Pairs of rods link a delta robot's arms to its platform. They move fast, so they must be light: 100 g at most. Both rods of a pair must be equally long, or the platform tilts.

- Each end turns on a 4 mm pin; the pins are parallel and 400 mm apart.
- At each pin two dry-running bushes go in, one from each side: 5.5 mm outside, 4 mm long, with flanges 9.5 mm across and 0.75 mm thick.
- The rod with its flanges has 8.15 mm of room along the pin, and needs about 0.05 mm of that as play.
- On one side lies a washer 17 mm across; on the other a shim of 8 mm under the pin's head.
- Swing: 42° each way about the pins.
- Worst pull: 60 N, along a line 10.1 mm beside the rod's own.
- 60 a year.

I saw the rod from 9.5 mm aluminium bar, 420 mm long; it weighs about 80 g. Both eyes are reamed in one set-up, so every rod gets the same 400 mm.

Flanges and play leave 6.6 mm for the eye, so both sides of each end are milled flat. The two flats differ. Toward the washer, the flat runs from the tip to 11 mm inside the eye. The round bar would otherwise rub on the washer, which reaches 8.5 mm. Toward the pin's head a notch 13 mm long is enough for flange and shim, and the tip beyond stays round.

The eyes are 5.5 mm, with a 0.2 mm chamfer to start the bushes.

The pull runs beside the rod and bends it: 60 N × 10.1 mm = 606 N·mm. The eye is weakest, with about 18 mm³ of section modulus and 21 mm² of area, which gives 34 + 3 = 37 MPa. The alloy yields near 275 MPa.

The model, in build123d:

```python
"""Rod."""

from build123d import *

ROD_L = 400
ROD_D, ROD_FLAT, ROD_TIP, ROD_NECK = 9.5, 6.6, 10, 11
ROD_SEAT = 13  # the flat under the pin's head is a notch, and the tip stays round on that side
BUSH_D = 5.5
EYE_LEAD = 0.2

with BuildPart() as rod:
    with BuildSketch(Plane.YZ):
        Circle(ROD_D / 2)
    extrude(amount=ROD_L / 2 + ROD_TIP, both=True)
    with BuildSketch(Plane.XZ):
        for side, pitch, length in ((1, ROD_L, ROD_SEAT), (-1, ROD_L + ROD_TIP - ROD_NECK, ROD_TIP + ROD_NECK)):
            with Locations(*[(end * pitch / 2, side * (ROD_FLAT + ROD_D) / 2) for end in (-1, 1)]):
                Rectangle(length, ROD_D)
    extrude(amount=ROD_D, both=True, mode=Mode.SUBTRACT)
    with Locations(*[Rot(turn, 0, 0) * Pos(end * ROD_L / 2, 0, ROD_FLAT / 2) for end in (-1, 1) for turn in (0, 180)]):
        CounterSinkHole(BUSH_D / 2, BUSH_D / 2 + EYE_LEAD, ROD_FLAT, 90)

result = rod.part
```
